A drone holds its height by a pressure sensor on its main circuit board. Light and draughts from the rotors disturb the reading, so a cover of open-cell foam lies over the sensor. What is missing, 50,000 times a year, is the piece that holds this cover.

- Sensor: 2.5 x 2.0 mm, 0.95 high, soldered to a flat board, with its port on top.
- Cover: 9.6 mm square, corners rounded to 1 mm, without adhesive of its own.
- The cover must stay about 0.5 mm clear of the port.
- Air may reach the port through the cover only.
- No force on the sensor's case, which would shift its reading.
- The board vibrates, and has no holes to spare at this place.

Soft closed-cell foam seals against the board and, where it stands clear of the case, puts no load on the sensor. With adhesive on both faces it bonds to the board below and holds the cover above, so it needs no screws or holes.

The outline repeats the cover's: 9.6 square with 1 mm corners. A thickness of 1.5 leaves 1.5 - 0.95 = 0.55 between port and cover.

The sensor's diagonal is 3.2, so a round hole of 3.5 would clear its corners by only 0.15. That is too little: a hole die-cut in foam may come out 0.3 too small, which uses up the whole 0.15, and the collar may be placed up to 0.5 off centre. The foam would then press on the sensor's case. So the hole is 5. It clears the corners by 0.9, of which the two errors take at most 0.15 + 0.5 = 0.65, and leaves 2.3 mm of bonded foam on every side to keep draughts out. Both outlines are cut from sheet in one stroke of a die.

The model, in FreeCAD:

```python
"""Barometer collar. It is sticky on both faces, stands round the sensor and holds the cover 0.5 over its port."""

import FreeCAD as App
import Part
from FreeCAD import Vector

FOAM_W = 9.6
FOAM_R = 1
FOAM_T = 1.5
FOAM_HOLE = 5


def make_barometer_foam():
    """A dry cover of open cells, against light and draught."""
    foam = Part.makeBox(FOAM_W, FOAM_W, FOAM_T, Vector(-FOAM_W / 2, -FOAM_W / 2, 0))
    corners = [
        e for e in foam.Edges
        if abs(e.Vertexes[0].Z - e.Vertexes[-1].Z) > FOAM_T / 2
    ]
    return foam.makeFillet(FOAM_R, corners)


collar = make_barometer_foam().cut(
    Part.makeCylinder(FOAM_HOLE / 2, 2 * FOAM_T, Vector(0, 0, -FOAM_T / 2))
)

result = collar
Part.show(result)
```
